Design the inner half of a belt guard that is fixed to the motor. Origin: the motor's axis at its end face; y rearward, z up, x outward.

- Motor: three M6 threads on an 80 mm circle, one at the top; centring rim 44 mm across, 3 mm high.
- Outer cover: meets you at x = 6 on the outline (−267, −87), (64, −87), (64, 40), (4, 78), (−259, −37), (−267, −50). Its 4.8 mm screws are at (−249, −57), (−109, −51) and (54, 34); its bosses end at x = 32, 32 and 14.
- Motor pulley: 110 mm across, x = 10 to 30. The belt is wound on over its rear.
- Driven shaft: 25 mm across, at (−162, −92). The motor slides 20 mm forward and 10 mm back past it.

Keep fingers off the motor pulley from below. Stones and rain reach it. 2,000 a year.

A broad, thin shape with posts suits an injection moulding in PA6-GF30, which is tough against stones. It is a shallow pan, 331 × 165 mm and 6 mm deep, with a 3 mm floor and slightly drafted sides. The underside is left open.

The floor lies on the motor's face, with a 46 mm hole over the centring rim and three 6.6 mm screw holes.

The motor's slide sets the notch for the driven shaft. It is about 66 mm wide at the lower edge, so with the motor 20 mm forward over 1 mm still remains beside the shaft.

Three posts meet the cover's bosses and take its screws. The rear one ends at x = 14, so the belt can be wound over the pulley there.

A shelf 80 mm long and 3 mm thick runs under the pulley against fingers. It stops short of the front, where the belt comes up.

The part in CadQuery (millimetres):

```python
"""Guard back. x runs rearward, y up and z outward from the seam with the outer cover; the motor's axis is at (162, 190), its end face at z = -6."""

import math
import cadquery as cq


def sin(angle):
    return math.sin(math.radians(angle))


def cos(angle):
    return math.cos(math.radians(angle))


def tan(angle):
    return math.tan(math.radians(angle))


MOTOR_Y = 162
MOTOR_Z = 190
MOTOR_PCD = 80
MOTOR_SCREWS = [(MOTOR_Y + MOTOR_PCD / 2 * cos(a), MOTOR_Z + MOTOR_PCD / 2 * sin(a)) for a in (90, 210, 330)]
WALL, DRAFT = 3, 1  # wall thickness, and the usual draft in degrees
GUARD = [(-105, 103), (226, 103), (226, 230), (166, 268), (-97, 153), (-105, 140)]
GUARD_BACK = 6
GUARD_DEPTH = 42
GUARD_BEVEL = 11
GUARD_POST = 26
GUARD_R = 7
GUARD_SCREWS = [(-87, 133), (53, 139), (216, 224)]
GUARD_STUB = 8


def box(x0, x1, y0, y1):
    return [(x0, y0), (x1, y0), (x1, y1), (x0, y1)]


def whole(half):
    """An outline from its right half, which is listed from the bottom up."""
    return half + [(-x, y) for x, y in reversed(half)]


def inset(outline, by):
    """A counter-clockwise outline with its edges moved inward, by one size or by one for each edge."""
    edges = []
    for p, q, d in zip(outline, outline[1:] + outline[:1], by if isinstance(by, list) else [by] * len(outline)):
        a, b = (p[1] - q[1]) / math.dist(p, q), (q[0] - p[0]) / math.dist(p, q)
        edges.append((a, b, a * p[0] + b * p[1] + d))
    return [((c * e - b * f) / (a * e - b * d), (a * f - c * d) / (a * e - b * d)) for (a, b, c), (d, e, f) in zip(edges[-1:] + edges, edges)]


def stack(outline, bottom, top):
    """A faceted body between two levels (z, inset of the outline)."""
    (z0, by0), (z1, by1) = bottom, top
    return (
        cq.Workplane("XY", origin=(0, 0, z0))
        .polyline(inset(outline, by0)).close()
        .workplane(offset=z1 - z0)
        .polyline(inset(outline, by1)).close()
        .loft(ruled=True)
    )


def drafted(outline, z0, z1, draft=DRAFT):
    """The outline at z0, narrowing toward z1."""
    return stack(outline, (z0, 0), (z1, abs(z1 - z0) * tan(draft)))


def peg(d, z0, z1, at=(0, 0), draft=0):
    """A round of diameter d at z0, narrowing toward z1."""
    r = d / 2
    return (
        cq.Workplane("XZ")
        .polyline([(0, z0), (r, z0), (r - abs(z1 - z0) * tan(draft), z1), (0, z1)]).close()
        .revolve(360, (0, 0, 0), (0, 1, 0))
        .translate((at[0], at[1], 0))
    )


def guard_back_body(wall):
    return (
        stack(GUARD, (0, [-wall] + [wall] * 5), (wall - GUARD_BACK, [0.2 - wall] + [0.2 + wall] * 5))
        .edges()
        .filter(lambda e: e.Length() < 2 * GUARD_BACK and e.Center().y > GUARD[0][1] + 2)
        .fillet(GUARD_R - wall)
    )


GUARD_NOTCH = whole([(34, 100), (28, 120), (14, 130)])  # for the driven shaft
GUARD_SHELF = box(135, GUARD[1][0] - GUARD_BEVEL, GUARD[0][1] + 0.1, GUARD[0][1] + 0.1 + WALL)  # keeps fingers from the motor's pulley

posts = list(zip(GUARD_SCREWS, (GUARD_POST, GUARD_POST, GUARD_STUB)))
back = (
    guard_back_body(0)
    .cut(guard_back_body(WALL))
    .union(drafted(GUARD_SHELF, WALL - GUARD_BACK, GUARD_DEPTH - WALL - 3, 0.6))
)
for at, top in posts:
    back = back.union(peg(11, WALL - GUARD_BACK, top, at, DRAFT))
for at, top in posts:
    back = back.cut(peg(4, top, -GUARD_BACK, at, 0.5))
back = (
    back.cut(drafted(GUARD_NOTCH, 0, -GUARD_BACK))
    .cut(peg(46, 0, -GUARD_BACK, (MOTOR_Y, MOTOR_Z), DRAFT))
    .cut(cq.Workplane("XY").pushPoints(MOTOR_SCREWS).circle(6.6 / 2).extrude(-GUARD_BACK))
)

result = back
```
